This is the vessel of a large stovetop kettle; every other part is fixed to it or rests on it. Heights are from the stove, radii from the vertical axis.

- Hold at least 5.5 litres, weigh under 0.8 kg, and measure at most 270 mm across.
- Stand steadily on a 220 mm hotplate, hot or cold.
- Lid: a plug of 127.4 mm diameter enters the mouth with 0.6 mm of play. Its rim rests on a level seat between radii 69 and 71 mm.
- Spout: covers a 30 mm radius on the wall, centred 68 mm up, and needs at least 400 mm² of passage.
- Two handle brackets, above the spout and opposite. Their feet fit a 70 mm arc centred at radius 50.5 mm, 92 mm up. Each takes three 3.5 mm rivets: one 45° down from the arc's top, two at 34.5° and 9.5° to either side.
- Each bracket pulls up with 100 N at worst.
- Food-safe and uncoated inside; 20,000 a year.

The mass limit picks the metal. The vessel has about 0.17 m² of surface, which at 1.5 mm weighs 0.7 kg in aluminium 3003 and 2.0 kg in steel.

A seam would have to stay watertight, so the body is one piece: a disc deep drawn to a cup, annealed, then necked in on a lathe over a collapsible chuck. The chuck's segments leave through the 128 mm mouth, so the mouth has no inward rim. It is cut true in the same chucking and its edge rounded to 0.5 mm.

At 241 mm across and 157.5 mm high, the body holds 6.2 litres. The base is dished 0.8 mm inward inside a 200 mm circle, so it stands on its outer ring even if heat pushes the middle down.

Seven 12 mm holes give the spout 790 mm². They and the 3.7 mm rivet holes are drilled after forming, which would otherwise distort them.

CAD program (OpenSCAD, mm):

```openscad
// Body.

$fn = 96;

BODY_R = 120.5;
BASE_R = 114.5;
BODY_H = 157.5;
BELLY_Z = 92;
SHOULDER_R = 70;
HEEL_R = 6;
SHOULDER = [BODY_R - SHOULDER_R, BELLY_Z]; // centre of the shoulder's arc
BODY_T = 1.5;
BASE_HOLLOW = 0.8; // the base is dished inward inside the ring that it stands on
STAND_R = 100;
MOUTH_R = 64; // flat lid seat; its edge is cut true on the lathe and rounded
MOUTH_EDGE_R = 0.5;
SEAT_BLEND = 20;
STRAINER_D = 12; // seven holes behind the spout
STRAINER_PITCH = 20;
ROOT_Z = 68;
RIVETS = [[45, 0], [34.5, 9.5], [34.5, -9.5]]; // degrees down the shoulder and round the body
RIVET_HOLE = 3.7;

BODY_FN = 180;
SAG = 0.02; // largest gap between an arc of the profile and its chords

function direction(from, to) = atan2(to.y - from.y, to.x - from.x);

// Points along an arc; first = 1 leaves out the point shared with the arc before.
function arc(centre, r, start, end, first = 0) =
    let (n = ceil(abs(end - start) / (2 * acos(1 - SAG / r))))
    [for (i = [first : n])
        let (a = start + (end - start) * i / n)
        centre + r * [cos(a), sin(a)]];

// The body's line, from the middle of the base to the lid seat, set in from the outside.
function body_line(inset = 0) =
    let (
        dish_r = (pow(STAND_R, 2) + pow(BASE_HOLLOW, 2)) / (2 * BASE_HOLLOW),
        belly_r = (pow(BODY_R - BASE_R, 2) + pow(BELLY_Z, 2)) / (2 * (BODY_R - BASE_R)),

        // centres of the dish, of the belly's arc and of the two blends
        dish = [0, BASE_HOLLOW - dish_r],
        belly = [BODY_R - belly_r, BELLY_Z],
        heel = [belly.x + sqrt(pow(belly_r - HEEL_R, 2) - pow(BELLY_Z - HEEL_R, 2)), HEEL_R],
        seat_z = BODY_H - SEAT_BLEND,
        seat = [SHOULDER.x + sqrt(pow(SHOULDER_R - SEAT_BLEND, 2) - pow(seat_z - BELLY_Z, 2)), seat_z],

        stand = [sqrt(pow(dish_r + inset, 2) - pow(dish_r - BASE_HOLLOW + inset, 2)), inset],
        heel_end = direction(belly, heel),
        seat_start = direction(SHOULDER, seat)
    )
    concat(
        arc(dish, dish_r + inset, 90, direction(dish, stand)),
        arc(heel, HEEL_R - inset, -90, heel_end),
        arc(belly, belly_r - inset, heel_end, 0, first = 1),
        arc(SHOULDER, SHOULDER_R - inset, 0, seat_start, first = 1),
        arc(seat, SEAT_BLEND - inset, seat_start, 90, first = 1)
    );

// The rounded edge of the mouth, from the outside to the inside.
function mouth_edge() =
    let (x = MOUTH_R + MOUTH_EDGE_R)
    concat(
        arc([x, BODY_H - MOUTH_EDGE_R], MOUTH_EDGE_R, 90, 180),
        arc([x, BODY_H - BODY_T + MOUTH_EDGE_R], MOUTH_EDGE_R, 180, 270)
    );

function reverse(points) = [for (i = [len(points) - 1 : -1 : 0]) points[i]];

// A place on the shoulder, with z pointing out of the metal.
module on_shoulder(down, around) {
    rotate([0, 0, around])
        translate([SHOULDER.x, 0, SHOULDER.y])
            rotate([0, down, 0])
                translate([0, 0, SHOULDER_R])
                    children();
}

module rivet_places() {
    for (side = [180, 0], rivet = RIVETS)
        on_shoulder(rivet[0], side + rivet[1])
            children();
}

// A hexagon of holes in the wall, with z pointing out.
module strainer_places() {
    spots = concat(
        [[0, 0]],
        [for (angle = [0 : 60 : 300]) STRAINER_PITCH * [cos(angle), sin(angle)]]
    );
    for (spot = spots)
        rotate([0, 0, spot.x / BODY_R * 180 / PI])
            translate([-BODY_R, 0, ROOT_Z + spot.y])
                rotate([0, -90, 0])
                    children();
}

module shell() {
    rotate_extrude($fn = BODY_FN)
        polygon(concat(body_line(), mouth_edge(), reverse(body_line(BODY_T))));
}

module body() {
    difference() {
        shell();

        rivet_places()
            cylinder(h = 4 * BODY_T, d = RIVET_HOLE, center = true);

        strainer_places()
            cylinder(h = 8 * BODY_T, d = STRAINER_D, center = true);
    }
}

body();
```
